We want all the control gear of a tugger on one carrier that can be wired at the bench and swapped whole. It goes into the tower through an opening 336 wide and 322 high, and everything on it must be reachable from that opening.

Inside, it is screwed to two welded posts: M4 threads 152 left and right of centre, in two rows 276 apart, the lower one 13 above the opening's lower edge. The posts may be a little out of place.

To carry:
- two servo drivers, 76 x 118, M4 screws 108 apart, which shed heat through their backs;
- a DIN rail 300 long, with devices up to 99 high;
- a controller board, 220 x 84, on eight M3 standoffs;
- a resistor, 28 x 27, and a power socket, 66 x 24, with M3 screws.

Indoor air up to 40 °C. 200 a year.

Three rows make the height: drivers 118, rail devices 99, board 84. That is 301, and with gaps of 3 to 3.5 the plate becomes 314 high. It passes the 322 opening with 4 to spare above and below. At 320 wide it clears the sides by 8.

Drivers go at the bottom, side by side, with the resistor on one side of them and the power socket upright on the other. The rail is in the middle and the board on top. Everything faces one way.

I use 2 mm aluminium 5052. It spreads the drivers' heat far better than steel and weighs about 0.5 kg, where steel would weigh 1.6. It is a flat laser-cut blank.

Such thin sheet holds no useful thread, so the device holes are sized for self-clinching nuts and standoffs, and no hand is needed behind the plate. The four mounting holes are 5.5 for M4 screws, to take up the welded posts' error.

CAD program (CadQuery, mm):

```python
"""Electrical plate, seen from the opening: x runs to the right from the centre, y up from the ground under the tugger
(the opening's lower edge is at y = 382), and the devices stand on the face at z = 0."""

import cadquery as cq

SKIN = 2
DECK = 370
POST_SCREW_AT = (750, 671)
RAIL_Z = (260, DECK - 2 * SKIN)
POST_TOP = 700
PANEL_HALF = 160
PANEL_Z = (386, 700)
PANEL_SCREW_Y = 152
DRIVER, DRIVER_AT = (76, 118, 34), [(-50, 448), (50, 448)]
RESISTOR_AT = (122, 470)
FEED_AT = (-122, 450)
DIN_Z, DIN_L = 560, 300
BOARD_Z = 655
CLEAR = {3: 3.4, 4: 4.5, 5: 5.5, 6: 6.6, 8: 9, 10: 11, 12: 13.5}
CLINCH = {3: (4.2, 6.3, 1.5), 4: (5.4, 7.9, 2), 5: (6.4, 8.7, 2)}  # self-clinching nuts: hole, body, height


def grid(x, y, centre):
    return [(centre[0] + i * x / 2, centre[1] + j * y / 2) for i in (-1, 1) for j in (-1, 1)]


POST_HOLE = POST_SCREW_AT[1] - (RAIL_Z[1] + POST_TOP) / 2
PANEL_HOLES = [(s * PANEL_SCREW_Y, POST_SCREW_AT[1] - k * POST_HOLE) for s in (-1, 1) for k in (0, 2)]
DRIVER_HOLES = [(x, y + s * (DRIVER[1] / 2 - 5)) for x, y in DRIVER_AT for s in (-1, 1)]
DIN_HOLES = [(s * (DIN_L / 2 - 20), DIN_Z) for s in (-1, 1)]
RESISTOR_HOLES = [(RESISTOR_AT[0] + s * 9.9, RESISTOR_AT[1] + s * 9.15) for s in (-1, 1)]
FEED_HOLES = [(FEED_AT[0], FEED_AT[1] + s * 28) for s in (-1, 1)]
BOARD_HOLES = grid(210, 74, (0, BOARD_Z)) + grid(52, 74, (0, BOARD_Z))

face = cq.Workplane("XY")

plate = (
    cq.Workplane("XY", origin=(0, sum(PANEL_Z) / 2, 0))
    .rect(2 * PANEL_HALF, PANEL_Z[1] - PANEL_Z[0])
    .extrude(-SKIN)
    .edges("|Z")
    .fillet(5)
    .copyWorkplane(face)
    .pushPoints(PANEL_HOLES)
    .hole(CLEAR[5])  # wide for M4, as the posts are welded
    .copyWorkplane(face)
    .pushPoints(DRIVER_HOLES + DIN_HOLES)
    .hole(CLINCH[4][0])
    .copyWorkplane(face)
    .pushPoints(BOARD_HOLES + RESISTOR_HOLES + FEED_HOLES)
    .hole(CLINCH[3][0])
)

result = plate
```
